- Lower part of a battery case that slides into a quadcopter's tail and latches there without tools.
- Datum: underside of the case; y from its inner end toward the tail (mm).
- Channel: 28 wide, 10.7 high; end stop at y -0.1; hull ends at y 67. The hull's sides are open from y 57.5, its floor from y 61.6.
- Catch window in the 0.9 thick floor: 9 wide, y 54.7 to 58.9. The ground lies 9.9 below the datum.
- Cell: 25 x 41.5 x 7.5 on 0.5 tape, y 6 to 47.5.
- Socket at the inner end: nose 8.6 wide, flange 10.6, 4.6 long, 5.6 high. The craft's plug pushes on it. Its two solder tails, 1.4 thick and 4 apart, run on at height 3.7 into the board at the cell's end.
- A lid closes the case at height 9.4. Two ribs under it reach down to height 3.4 over the latch's end, as its stop.
- The user releases the catch with one finger; a thumb may press with 15 N.
- 50,000 a year.

The case should slide freely and need no loose catch, so tray and latch are one ABS moulding. It is 27.6 mm wide, for 0.2 mm of play a side, with 0.9 mm walls.

The latch is a tongue cut from the floor: 19 mm long, 18 wide and 1.2 thick. Its 8 mm barb stands 0.8 mm down, ramped on the leading side and square behind. As an end-loaded beam it must rise 1.6 mm at its end to free the barb. That takes 3 x 2,200 x 2.6 x 1.6/19³ = 4 N and strains the root by 0.8%. A thumb's 15 N would lift it 6 mm and strain it by 3%, past the yield of ABS, so the lid's two ribs stop it after 2.2 mm, at 5.5 N and 1.1%.

A tab on the tongue reaches 5.4 mm down, through the open floor at the tail, and stays 4.5 mm off the ground. A fingertip lifts it and draws the battery out. Four small ribs on each side give finger and thumb a grip where the hull is open.

Two ribs behind the socket take the plug's push, so the cell does not.

The model, in build123d:

```python
"""Battery tray. Its underside is at z 0 and its inner end at y -15: add 15 to a y here for the brief's."""

import functools
from math import hypot, radians, tan
from build123d import *

WALL, STOUT = 0.9, 1  # of the tray's walls and floor, and of the lid
DRAFT = 0.6  # degrees, on ribs, bosses and bores
TAIL_Y = 52
CASE_W = 27.6
CASE_H = 10.4
CASE_Y = (-15, TAIL_Y)
LID_T = STOUT
CELL = (25, 41.5, 7.5)
CELL_Y = 11.7
LATCH_W = 18
LATCH_T = 1.2
LATCH_Y = (31, 50)
THUMB_PAD = 5.4
BARB_W = 8
BARB_Y = (40.3, 43.5)
BARB = 0.8
GRIPS = 4
GRIP_Y = 44
GRIP_PITCH = 2
GRIP_H = 0.4
JACK = (8.6, 4.6, 5.6)


def ring(points, z):
    return Wire.make_polygon([(x, y, z) for x, y in points])


def ruled(wires):
    """A straight loft through the wires, with true planes where its sides are flat."""
    faces = Solid.make_loft(wires, True).faces()
    for n, face in enumerate(faces):
        if face.geom_type == GeomType.BSPLINE:
            a, b, c, d = (face.position_at(u, v) for u, v in ((0, 0), (1, 0), (1, 1), (0, 1)))
            if (face.position_at(0.5, 0.5) - (a + b + c + d) / 4).length < 1e-7 and abs((b - a).cross(d - a).normalized().dot(c - a)) < 1e-7:
                faces[n] = Face(Wire.make_polygon([a, b, c, d]))
    return Solid(Shell(faces))


def box(x0, x1, y0, y1, z0, z1):
    return Solid.make_box(abs(x1 - x0), abs(y1 - y0), abs(z1 - z0), Plane((min(x0, x1), min(y0, y1), min(z0, z1))))


def rib(x0, x1, y0, y1, root, tip, draft=DRAFT):
    """A block of these sizes at its tip, which grows toward its root."""
    (x0, x1), (y0, y1), grow = sorted((x0, x1)), sorted((y0, y1)), abs(tip - root) * tan(radians(draft))
    return ruled([ring([(x0 - g, y0 - g), (x1 + g, y0 - g), (x1 + g, y1 + g), (x0 - g, y1 + g)], z) for g, z in ((grow, root), (0, tip))])


def mitre(a, b, c, offset):
    """The corner b of a path, moved to the right of it."""
    normals = [((q[1] - p[1]) / (n := hypot(q[0] - p[0], q[1] - p[1])), (p[0] - q[0]) / n) for p, q in ((a, b), (b, c))]
    reach = offset / (1 + normals[0][0] * normals[1][0] + normals[0][1] * normals[1][1])
    return tuple(b[i] + reach * (normals[0][i] + normals[1][i]) for i in (0, 1))


def inward(profile, wall):
    """The profile of the room behind a wall. It runs on past the rim."""
    if not wall:
        return profile
    (i0, z0), (i1, z1) = profile[:2]
    lean = (i1 - i0) / (z1 - z0)
    path = [(i0 - 3 * lean, z0 - 3), (i0 - 2 * lean, z0 - 2), *profile[1:], (profile[-1][0] + 1, profile[-1][1])]
    first, *rest = [mitre(a, b, c, wall) for a, b, c in zip(path, path[1:], path[2:])]
    if len(rest) > 1 and rest[-1][1] < rest[-2][1] + 0.1:  # a small edge break leaves a plain corner inside
        rest[-2:] = [(first[0] + lean * (rest[-1][1] - first[1]), rest[-1][1])]
    return [(first[0] + lean * (z0 - 1 - first[1]), z0 - 1), *rest]


def whole(half):
    return half + [(-p[0], *p[1:]) for p in reversed(half) if p[0]]


def faceted(half, profile, wall=0, way=1, inset=0):
    """A body on a symmetric outline, whose sides follow the profile upward or downward. With a wall: the room in it."""
    points, wires = whole(half), []
    levels = [inward([(i * p[2] + inset, z) for i, z in profile], wall) for p in points]
    corners = [i for i, p in enumerate(points) if len(p) == 3] + [len(points)]
    for n in range(len(levels[0])):
        spots = [Vector(*mitre(points[i - 1], p, points[(i + 1) % len(points)], levels[i][n][0]), way * levels[i][n][1]) for i, p in enumerate(points)]
        runs = [(spots + spots[:1])[a:b + 1] for a, b in zip(corners, corners[1:])]
        steps = [[hypot(q[0] - p[0], q[1] - p[1]) for p, q in zip(points[a:b], (points + points[:1])[a + 1:b + 1])] for a, b in zip(corners, corners[1:])]
        wires.append(Wire([Edge.make_line(*run) if len(run) == 2 else Edge.make_spline(run, parameters=[sum(step[:k]) / sum(step) for k in range(len(run))]) for run, step in zip(runs, steps)]))
    return ruled(wires)


def side_prism(points, x0, x1):
    """A prism along x on points of (y, z)."""
    return Solid.extrude(Face(Wire.make_polygon([(x0, y, z) for y, z in points])), (x1 - x0, 0, 0))


CASE = [(CASE_W / 2 - 1, CASE_Y[1], 1), (CASE_W / 2, CASE_Y[1] - 1, 1), (CASE_W / 2, CASE_Y[0] + 1.2, 1), (CASE_W / 2 - 1.2, CASE_Y[0], 1)]
TRAY_H = CASE_H - LID_T
JACK_Y = (CASE_Y[0], CASE_Y[0] + WALL + 0.15, CASE_Y[0] + JACK[1])


def tray_body(wall=0):
    return Pos(0, 0, TRAY_H) * faceted(CASE, [(0, 0), (0.1, TRAY_H - 0.5), (0.6, TRAY_H)], wall, -1)


def jack_notch():
    return rib(-JACK[0] / 2 - 0.05, JACK[0] / 2 + 0.05, CASE_Y[0] - 0.2, JACK_Y[1] + 0.1, TRAY_H + 1, WALL)


@functools.cache
def make_battery_tray():
    with BuildPart() as tray:
        add(tray_body())
        add(tray_body(WALL), mode=Mode.SUBTRACT)
        add(jack_notch(), mode=Mode.SUBTRACT)
        # Two ribs take the plug's push off the socket, and the cell's off its tails
        add([rib(s * 3.2, s * 5.2, JACK_Y[2] + 0.08, CELL_Y - CELL[1] / 2 - 0.1, WALL / 2, JACK[2]) for s in (1, -1)])
        # Ribs for finger and thumb
        add([rib(s * (CASE_W / 2 - 0.6), s * (CASE_W / 2 + GRIP_H - 0.1), y - 0.4, y + 0.4, TRAY_H, 0.6) for s in (1, -1) for y in (GRIP_Y + n * GRIP_PITCH for n in range(GRIPS))])
        # The latch is a tongue of the floor, with a barb and a tab that a fingertip presses and draws by
        with BuildSketch():
            with Locations((0, LATCH_Y[0])):
                Rectangle(LATCH_W + 2, LATCH_Y[1] - LATCH_Y[0] + 0.9, align=(Align.CENTER, Align.MIN))
                Rectangle(LATCH_W, LATCH_Y[1] - LATCH_Y[0], align=(Align.CENTER, Align.MIN), mode=Mode.SUBTRACT)
        extrude(amount=WALL + 0.05, mode=Mode.SUBTRACT)
        add(box(-LATCH_W / 2, LATCH_W / 2, LATCH_Y[0] - 2, LATCH_Y[1], 0, LATCH_T))
        add(side_prism([(BARB_Y[0], 0), (BARB_Y[1] - 0.6, -BARB), (BARB_Y[1], -BARB), (BARB_Y[1], 0)], -BARB_W / 2, BARB_W / 2))
        add(rib(-BARB_W / 2 - 1, BARB_W / 2 + 1, LATCH_Y[1] - 1.6, LATCH_Y[1] - 0.4, 0, -THUMB_PAD, 2))
    return tray.part


result = make_battery_tray()
```
